The idle end of a robot's brush roller runs in a 685 ball bearing, 5 x 11 x 5 mm. We need the piece that carries this bearing in the roller's cradle, and that comes out with the roller when the owner cleans it.

Use the roller's axis as datum, with the bearing from 0 to 5 mm along it, outward. The cradle's pocket is open below. It is 16.6 mm wide at its mouth and 16.2 at its top, and reaches from 11 mm below the axis to 8 mm above, and from -0.8 to 6.3 mm along it. A clip-on guard closes it underneath.

The owner tilts this end down and out, while the far end, 160 mm away, stays on its drive. A jammed roller puts about 8 N on the bearing. Hair and grit are everywhere. Make 300,000 a year.

The cap is a block that drops into the pocket and is kept there by the guard, so it needs no screw. It is 18.8 mm high and 6 mm thick, and its sides taper with the pocket, from 16.2 mm at the foot to 15.8 at the top. That leaves 0.2 mm at each side all the way up, little enough to stop it turning with the bearing, and 0.2 mm above it. A straight block 16.2 mm wide would have only 0.02 mm left at each side 6 mm above the axis, and at 19 mm high it would fill the pocket's whole height. Moulding scatter or a little grit would then jam it or hold the guard open.

Acetal, injection moulded, slides in and out easily with that room, and 8 N is a light load for it. Moulded bores scatter, so six narrow ribs at 10.91 mm grip the 11 mm bearing and the bore is relieved between them. A 0.9 mm wall behind the bearing stops it, with an 8.4 mm hole that clears its inner ring.

The outer face is cut back by up to 0.6 mm toward the top, which gives room as the cap tilts out. A hollow below the bearing keeps the section from being one thick lump.

The part in CadQuery (millimetres):

```python
"""Roller cap. Holds the idle bearing, and drops into the cradle; its upper end tapers, so that the roller tilts out."""

import cadquery as cq

DRAFT = 0.6
CRUSH = 0.09
B685 = (5, 11, 5, 6.9)
ROLLER_D = 36
ROLLER_Z = ROLLER_D / 2
CRADLE_UNDER = 7


def outline(points, r):
    return cq.Sketch().polygon([*points, points[0]]).vertices().fillet(r)


def bearing_seat(bearing, mouth):
    """A bore with six crush ribs, which take up the moulding's scatter."""
    end, lead = mouth + bearing[2], 0.3
    r = (bearing[1] - CRUSH) / 2
    bore = (
        cq.Workplane("XZ")
        .polyline([(0, mouth), (r + lead, mouth), (r, mouth + lead), (r, end), (0, end)])
        .close()
        .revolve(360, (0, 0, 0), (0, 1, 0))
    )
    relief = cq.Workplane("XY", origin=(0, 0, mouth)).circle((bearing[1] + 0.3) / 2).extrude(end - mouth)
    for k in range(3):
        relief = relief.cut(cq.Workplane("XY").box(40, 1.2, 20).rotate((0, 0, 0), (0, 0, 1), 60 * k))
    return bore.union(relief)


foot = CRADLE_UNDER - ROLLER_Z
base = cq.Workplane("XY", origin=(0, 0, -0.1))

# its sides taper with the cradle's pocket
body = base.placeSketch(outline([(-8.1, foot), (8.1, foot), (7.9, 7.8), (-7.9, 7.8)], 2)).extrude(6, taper=DRAFT)

slope = cq.Workplane("YZ").polyline([(4.5, 6), (8.2, 5.2), (8.2, 6)]).close().extrude(9, both=True)
seat = bearing_seat((*B685[:2], B685[2] + 0.1), -0.1)
window = cq.Workplane("XY").circle((B685[1] - 2.6) / 2).extrude(6)
pocket = base.placeSketch(
    outline([(-6.2, -9.2), (6.2, -9.2), (6.2, -5.2), (3, -7.2), (-3, -7.2), (-6.2, -5.2)], 0.5)
).extrude(4.1, taper=DRAFT)

result = body.cut(slope).cut(seat).cut(window).cut(pocket)
```
